Visible front cover of a robot's column, between a deck at z = 336 and a turning chest at z = 717. Datum: the floor under the chest's axis, -y forward.

- Fixed to a mast face at y = -30 by four 3 mm thread-forming screws from behind, at x = ±19, z = 480 and 600.
- Goes on from the front over a mounted laser scanner: a 50 mm square body from z = 342, then 52 mm round up to z = 406, its axis at y = -64. The beam leaves between z = 385 and 398, under a separate hood that is bonded to this cover.
- Carries a card reader, 80 wide, 64 high and 19 deep, centred at z = 678, with M3 threads at x = ±34 and a lead that needs 15 mm.
- Holds a 6 mm infrared eye at z = 560.
- Lines up a rear cover, 60.2 mm in inner and 63.2 mm in outer radius below the flare, which meets it at y = 0.
- 300 a year; painted, often bumped.

Screw bosses, a sensor seat and aligning ribs on one visible part call for injection moulding. ABS takes the knocks and the paint. The mould opens forward, so the flanks lean 1.5° and the wall is 2.6 mm throughout.

At the foot, a collar surrounds the laser. A notch, open to the rear and 1 mm clear of the scanner, lets the cover slide on with the laser in place. The collar's ledge lies at z = 379, under the beam, and gives the hood its bonding face.

Four bosses reach back to the mast, where 10 mm screws bite 6 mm deep. A shelf at z = 644 runs under the reader, whose screws and lead pass the wall from inside. The eye sits in a raised boss 10 mm proud.

Ribs along both flanks end in tips that stand 3 mm inside the rear cover, 0.2 mm clear, and so keep the seam even. It isn't flush: this cover, 64 mm from the axis there, stands 0.8 mm proud of the rear one, give or take those 0.2 mm. Toward the chest the cover flares from 128 to 180 mm.

The part in FreeCAD (millimetres):

```python
"""Column front."""

import math
import FreeCAD as App
import Part
from FreeCAD import Vector

FORMED_WALL = 3
WALL = 2.6
SEAM = 0.3
CLEAR = {2: 2.4, 2.5: 2.9, 3: 3.4, 4: 4.5, 5: 5.5, 6: 6.6, 8: 9}
PILOT = {2.9: 2.3, 3: 2.4, 3.5: 2.8}
PILOT_RIM = 10  # longer than the edge round a pilot hole's floor, which stays sharp
TONGUE_PLAY = 0.2
SHUT_OFF = 3
PLUG_WAY_D = 15  # passes the small plug, 11 x 7, at the far end of a USB or video lead
EYE_D = 6
DECK_TOP = 336
PAN_Y = 58
MAST = 60
COLUMN_R, COLUMN_BACK, COLUMN_FACE, COLUMN_CORNER, COLUMN_DRAFT = 64, 63.2, 39, 8, 1.5
FLARE_Z, FLARE_R, COLUMN_TOP = 610, 90, 712
LEDGE_Z, SHELF_Z, SHELF_OUT, BUMP_Z, BUMP = 379, 644, 24, 560, (24, 36, 10)
COLUMN_SCREWS = [(x, z) for x in (-19, 19) for z in (480, 600)]
COLUMN_RIBS, COLUMN_RIB_X, COLUMN_RIB_T = (420, 500, 580), 56.5, 1.2  # their tips locate the back
LASER_Y = -64
LASER_D = 52
LASER_TOP = 406
HOOD_TOP = 430
READER_Z = 678
READER_SCREW_X = 34
SHUT_SLOPE = math.tan(math.radians(SHUT_OFF))


def rod(spot, start, end, d, draft=0):
    """A round bar along y through (x, z), which widens toward its end by the draft."""
    base, way, length = Vector(spot[0], start, spot[1]), Vector(0, end - start, 0), abs(end - start)
    if draft:
        return Part.makeCone(d / 2, d / 2 + length * math.tan(math.radians(draft)), length, base, way)
    return Part.makeCylinder(d / 2, length, base, way)


def bosses(spots, start, end, screw):
    """Bosses for thread-forming screws: they stand in the room of a shell, and so are cut from it."""
    return [rod(spot, start, end, 2.2 * screw, 0.6).cut(rod(spot, start, end, PILOT[screw] + 0.1, -0.55)) for spot in spots]


def creases(shape, where, hollow=False):
    """A shape's sharp ridges, or its sharp inside corners. The ridges of a room become the inside corners of its shell."""
    found = []
    for edge in shape.Edges:
        if edge.Degenerated or edge.Length <= 0.001 or not where(edge):
            continue
        faces = shape.ancestorsOfType(edge, Part.Face)
        if len(faces) != 2:
            continue
        first, last = edge.ParameterRange
        for t in (0.5, 0.1, 0.9):
            spot = edge.valueAt(first + t * (last - first))
            a, b = [face.normalAt(*face.Surface.parameter(spot)) for face in faces]
            # just over one face and under the other there is material only at an inside corner
            if a.cross(b).Length > 0.5 and shape.isInside(spot + (a - b) * 0.01, 1e-6, False) == hollow:
                found.append(edge)
                break
    return found


def round_roots(room, near, radius, longer=0):
    """Rounds the roots of the ribs or bosses that were cut from a room."""
    return room.makeFillet(radius, creases(room, lambda edge: edge.Length > longer and near(edge.CenterOfMass)))


def level(z):
    """Places a drawing flat at that height."""
    return App.Placement(Vector(0, 0, z), App.Rotation())


def upright(y):
    """Places a drawing upright at that depth, with its v along z."""
    return App.Placement(Vector(0, y, 0), App.Rotation(Vector(1, 0, 0), 90))


def outline(place, points):
    """A closed wire through points (u, v) or (u, v, corner radius)."""
    spots = [Vector(p[0], p[1], 0) for p in points]
    corners = []
    for i, p in enumerate(points):
        spot = spots[i]
        if len(p) > 2:
            a = (spots[i - 1] - spot).normalize()
            b = (spots[(i + 1) % len(spots)] - spot).normalize()
            half = a.getAngle(b) / 2
            reach = p[2] / math.tan(half)
            middle = (a + b).normalize() * (p[2] / math.sin(half) - p[2])
            corners.append((spot + a * reach, spot + middle, spot + b * reach))
        else:
            corners.append((spot,))
    edges = []
    for i, corner in enumerate(corners):
        if len(corner) > 1:
            edges.append(Part.Arc(*corner).toShape())
        edges.append(Part.LineSegment(corner[-1], corners[(i + 1) % len(corners)][0]).toShape())
    wire = Part.Wire(edges)
    wire.Placement = place
    return wire


def under(shape, y, z):
    """What lies under a plane through (y, z) that falls toward the front."""
    rest = Part.makeBox(400, 400, 200, Vector(-200, -200, 0))
    rest.Placement = App.Placement(Vector(0, y, z), App.Rotation(Vector(0, 0, 1), Vector(0, -0.05, 1)))
    return shape.cut(rest)


COLUMN_FOOT = DECK_TOP + SEAM
COLUMN_SLOPE = math.tan(math.radians(COLUMN_DRAFT))
COLUMN_LEVELS = [COLUMN_FOOT + (COLUMN_TOP - COLUMN_FOOT) * k / 30 for k in range(31)]


def flare(z, inset=0):
    """How far the column swells toward the chest, less the inset."""
    t, rise = max(z - FLARE_Z, 0) / (COLUMN_TOP - FLARE_Z), FLARE_R - COLUMN_R
    return rise * t**3 - inset * math.hypot(1, 3 * rise * t * t / (COLUMN_TOP - FLARE_Z))


def column_section(z, inset):
    """The section at that height, drawn 1 mm past the back."""
    back = COLUMN_R + flare(z, inset)
    front, corner = back - COLUMN_FACE * COLUMN_SLOPE - 0.3 * flare(z), COLUMN_CORNER - inset
    wide = back + (back - front) / COLUMN_FACE
    return outline(level(z), [(wide, inset + 1), (-wide, inset + 1), (-front, inset - COLUMN_FACE, corner), (front, inset - COLUMN_FACE, corner)])


def column_form(inset=0):
    """The column's bulk, which runs past its foot and its back until these are trimmed."""
    past, face = (1 if inset else 0), inset - COLUMN_FACE
    foot = COLUMN_FOOT - 2 - inset
    body = Part.makeLoft([column_section(z, inset) for z in (foot, *COLUMN_LEVELS[1:-1], COLUMN_TOP + past)], True, False, False, 8)
    # the collar round the laser, whose ledge falls toward the front
    radius = COLUMN_R - PAN_Y * COLUMN_SLOPE - 0.8 - inset
    z = foot + 1
    left, right = Vector(-radius, -PAN_Y, z), Vector(radius, -PAN_Y, z)
    back_right, back_left = Vector(radius + 0.7, -25, z), Vector(-radius - 0.7, -25, z)
    rim = Part.Wire([
        Part.Arc(left, Vector(0, -PAN_Y - radius, z), right).toShape(),
        Part.LineSegment(right, back_right).toShape(),
        Part.LineSegment(back_right, back_left).toShape(),
        Part.LineSegment(back_left, left).toShape(),
    ])
    collar = under(Part.Face(rim).extrude(Vector(0, 0, 60)), -COLUMN_FACE, LEDGE_Z - inset)
    # the shelf under the card reader
    rings = [Part.Wire([Part.makeCircle(70 - inset, Vector(0, face - out + 70 - inset, z))])
             for z, out in ((SHELF_Z - 30 + inset, -2), (SHELF_Z - 12 + inset / 2, SHELF_OUT), (SHELF_Z + 2, SHELF_OUT + 1))]
    shelf = under(Part.makeLoft(rings, True, True), -COLUMN_FACE, SHELF_Z - inset)
    shelf = shelf.common(Part.makeBox(140, face + 101, 45, Vector(-70, -100, SHELF_Z - 40)))
    # the boss of the infrared eye
    ends = [outline(upright(inset - out), [(u, BUMP_Z + v, 6 - inset) for u, v in [(w, h), (-w, h), (-w, -h), (w, -h)]])
            for out, w, h in [(COLUMN_FACE - 1, BUMP[0] / 2 + 1 - inset, BUMP[1] / 2 + 1 - inset), (COLUMN_FACE + BUMP[2], BUMP[0] / 2 - 1 - inset, BUMP[1] / 2 - 1 - inset)]]
    return body.multiFuse([collar, shelf, Part.makeLoft(ends, True, True)])


def laser_way():
    """The notch by which the column's front slides over the laser."""
    half = LASER_D / 2 + 1
    mouth = half + (half - LASER_Y - 20) * SHUT_SLOPE
    way = outline(level(LEDGE_Z - 12), [(mouth, -20), (-mouth, -20), (-half, LASER_Y - half, half - 2), (half, LASER_Y - half, half - 2)])
    return under(Part.Face(way).extrude(Vector(0, 0, 60)), LASER_Y - half, LASER_TOP + 1)


def column_ribs():
    """Ribs along both flanks, and their tips, which stand inside the back's edges."""
    seat, ribs, tips = COLUMN_BACK - FORMED_WALL - TONGUE_PLAY, [], []
    for side, z in ((side, z) for side in (-1, 1) for z in COLUMN_RIBS):
        ends = []
        for y in (COLUMN_FACE / 20, -COLUMN_FACE):  # from just past the back
            more = -0.4 * y / COLUMN_FACE
            ends.append(outline(upright(y), [(side * x, z + k * (COLUMN_RIB_T / 2 + more)) for x, k in ((COLUMN_RIB_X - more, -1), (COLUMN_R, -1), (COLUMN_R, 1), (COLUMN_RIB_X - more, 1))]))
        ribs.append(Part.makeLoft(ends, True, True))
        tip = outline(level(z - COLUMN_RIB_T / 2), [(side * x, y) for x, y in ((COLUMN_RIB_X, 0), (seat, 0), (seat, 1.5), (seat - 0.8, 3), (COLUMN_RIB_X, 3))])
        tips.append(Part.Face(tip).extrude(Vector(0, 0, COLUMN_RIB_T)))
    return ribs, tips


ribs, tips = column_ribs()

room = column_form(WALL)
room = room.makeFillet(WALL / 2, creases(room, lambda edge: COLUMN_FOOT < edge.CenterOfMass.z < COLUMN_TOP and edge.CenterOfMass.y < 0))
room = room.cut(bosses(COLUMN_SCREWS, -MAST / 2, -COLUMN_FACE, 3))
room = round_roots(room, lambda c: any(math.hypot(c.x - x, c.z - z) < 5 for x, z in COLUMN_SCREWS), WALL / 4, PILOT_RIM)
room = room.cut(ribs)
room = round_roots(room, lambda c: abs(c.x) > COLUMN_RIB_X - 1.5 and any(abs(c.z - z) < 2 for z in COLUMN_RIBS), WALL / 4)

part = column_form()
part = part.makeFillet(WALL / 2, creases(part, lambda edge: edge.CenterOfMass.z > HOOD_TOP, hollow=True))
part = part.cut(room)
# trim the foot and the back
part = part.cut(Part.makeBox(400, 400, 20, Vector(-200, -200, COLUMN_FOOT - 20)))
part = part.cut(Part.makeBox(400, 20, 500, Vector(-200, 0, 300)))
part = part.multiFuse(tips)
part = part.cut(laser_way())
holes = [rod(spot, -MAST / 2, 2 - COLUMN_FACE, PILOT[3] - 0.1) for spot in COLUMN_SCREWS]
holes.append(rod((0, BUMP_Z), -COLUMN_FACE, -60, EYE_D))
holes += [rod((x, READER_Z), -30, -45, CLEAR[3]) for x in (-READER_SCREW_X, READER_SCREW_X)]
holes.append(rod((0, READER_Z), -30, -45, PLUG_WAY_D))
part = part.cut(holes)

result = part
Part.show(result)
```
